The housing of a drone's front camera tilts from level to straight down. Origin where the tilt axis x crosses the optical axis z, which points forwards.

Inside sits a module: board 16.1 x 12.1 x 0.8 with its front face at z -1, screw holes at x ±6.4, and a lens barrel 7.8 across reaching z 11. It goes in from behind. A back cover 1.2 thick then closes the housing at z -3, and two 1.7 x 7 screws pass through it and the board into the housing.

The housing turns on two greased silicone bushes, 3.7 bore, 5.5 outside, 1.7 long, which start at x ±9.9 and turn with it in slots in the bay's walls. At x 11.9 a gear seats on one end. Its bore is 4 mm with two flats 3 apart, 2.8 deep, and a 1.7 x 5 screw holds it from outside through a 1.2 end wall. The gear brings up to 0.025 N m.

The bay's walls are at x ±10, its roof 8.8 above the axis, its rear wall 9.3 behind. 50,000 a year.

The bay sets the outside: 19 x 15 mm leaves 0.5 mm a side, and the rear corners swing inside the 8.8 mm below the roof. Moulded ABS with 1.2 mm walls is ample for a camera of a few grams.

The trunnions are 4 mm thick, so the 3.7 mm bushes stretch on and grip without glue. Shoulders 5.4 mm across end at x ±9.9 and place them. One trunnion runs on to x 14.7 with two flats for the gear. Even counted as a 3 mm tube, that end sees only about 5 MPa from 0.025 N m.

The tool parts through the tilt axis, and the outside tapers 1° both ways from there. The gear screw's hole lies across the opening direction and needs a side core. Two bosses end at z -1 and carry the board. A round bezel, bored 8.1 mm, guards the barrel and stands 0.3 mm beyond it.

CAD program (FreeCAD, mm):

```python
"""Camera case."""

import math
import FreeCAD as App
import Part
from FreeCAD import Vector

WALL = 1.2
DRAFT = 1.0
RIB_DRAFT = 0.6
SHORT = 5
LONG = 7
PILOT_D = 1.35
BOSS_D = 3.7
TIP_ROOM = 0.6  # under a screw's tip
LEAD_IN = 0.3
CAMERA_SIZE, CAMERA_R, CAMERA_FRONT, CAMERA_BACK = (19, 15), 3.5, 10, 3
BEZEL_D, BEZEL_H, BARREL_D = 11, 1.3, 7.8
CAMERA_SCREW_X, CAMERA_BOARD_Z, CAMERA_BOARD_T = 6.4, -1.8, 0.8
TRUNNION_D = 4
FLATS = 3
BUSH_D = 5.5
BUSH_X = 9.9
GEAR_X = 11.9
HUB_L = 4


def lean(height, angle=DRAFT):
    return abs(height) * math.tan(math.radians(angle))


def pin(d, z_root, z_tip, draft=0.0):
    """A boss or a core pin: d at its tip, thicker toward its root."""
    height = abs(z_tip - z_root)
    base, axis = Vector(0, 0, z_root), Vector(0, 0, 1 if z_tip > z_root else -1)
    if draft:
        return Part.makeCone(d / 2 + lean(height, draft), d / 2, height, base, axis)
    return Part.makeCylinder(d / 2, height, base, axis)


def pilot(z_mouth, z_tip):
    """The cored hole of a thread-forming screw: its size holds at half depth."""
    return pin(PILOT_D - lean(z_tip - z_mouth, RIB_DRAFT), z_mouth, z_tip, RIB_DRAFT)


def camera_plan(z, inset=0.0):
    x, y, r = CAMERA_SIZE[0] / 2 - inset, CAMERA_SIZE[1] / 2 - inset, CAMERA_R - inset
    cx, cy = x - r, y - r
    up = Vector(0, 0, 1)
    return Part.Wire([
        Part.makeLine(Vector(-cx, -y, z), Vector(cx, -y, z)),
        Part.makeCircle(r, Vector(cx, -cy, z), up, 270, 360),
        Part.makeLine(Vector(x, -cy, z), Vector(x, cy, z)),
        Part.makeCircle(r, Vector(cx, cy, z), up, 0, 90),
        Part.makeLine(Vector(cx, y, z), Vector(-cx, y, z)),
        Part.makeCircle(r, Vector(-cx, cy, z), up, 90, 180),
        Part.makeLine(Vector(-x, cy, z), Vector(-x, -cy, z)),
        Part.makeCircle(r, Vector(-cx, -cy, z), up, 180, 270),
    ])


def prism(inset, z_root, z_tip):
    """The camera's plan from z_root to z_tip, narrowing by the draft."""
    root = camera_plan(z_root, inset)
    tip = camera_plan(z_tip, inset + lean(z_tip - z_root))
    return Part.makeLoft([root, tip], True, True)


def camera_room(wall=WALL):
    return prism(wall - lean(CAMERA_BACK + 1) + 0.05, -CAMERA_BACK - 1, CAMERA_FRONT - wall)


def on_tilt_axis(solid):
    return solid.rotated(Vector(0, 0, 0), Vector(0, 1, 0), 90)


def trunnion_pilot(start):
    return on_tilt_axis(pin(PILOT_D, start, GEAR_X + HUB_L - SHORT - TIP_ROOM))


end = GEAR_X + HUB_L - WALL

front = prism(0, 0, CAMERA_FRONT)
front = front.makeFillet(1.2, [e for e in front.Edges if e.CenterOfMass.z > CAMERA_FRONT - 0.001])
back = prism(0, 0, -CAMERA_BACK)
case = front.fuse(back).removeSplitter()
case = case.fuse(pin(BEZEL_D, CAMERA_FRONT, CAMERA_FRONT + BEZEL_H, 15))

trunnion = on_tilt_axis(pin(TRUNNION_D, -GEAR_X, GEAR_X))
trunnion = trunnion.makeChamfer(LEAD_IN, [e for e in trunnion.Edges if e.CenterOfMass.x < -GEAR_X + 0.001])
case = case.fuse(trunnion).removeSplitter()
case = case.fuse(on_tilt_axis(pin(BUSH_D - 0.1, -BUSH_X, BUSH_X))).removeSplitter()

# the gear turns the case by these two flats
flats = Part.makeBox(end - GEAR_X, TRUNNION_D + 1, FLATS, Vector(GEAR_X, -(TRUNNION_D + 1) / 2, -FLATS / 2))
flats = flats.common(on_tilt_axis(pin(TRUNNION_D, GEAR_X, end)))
case = case.fuse(flats).removeSplitter()

for core in (camera_room(), trunnion_pilot(end), pin(BARREL_D + 0.3, 0, CAMERA_FRONT + BEZEL_H)):
    case = case.cut(core)

foot, seat = CAMERA_BOARD_Z + CAMERA_BOARD_T, -CAMERA_BACK - WALL
for x in (CAMERA_SCREW_X, -CAMERA_SCREW_X):
    case = case.fuse(pin(BOSS_D, CAMERA_FRONT - WALL / 2, foot, RIB_DRAFT).translated(Vector(x, 0, 0)))
    case = case.cut(pilot(foot, seat + LONG + TIP_ROOM).translated(Vector(x, 0, 0)))

result = case.removeSplitter()
Part.show(result)
```
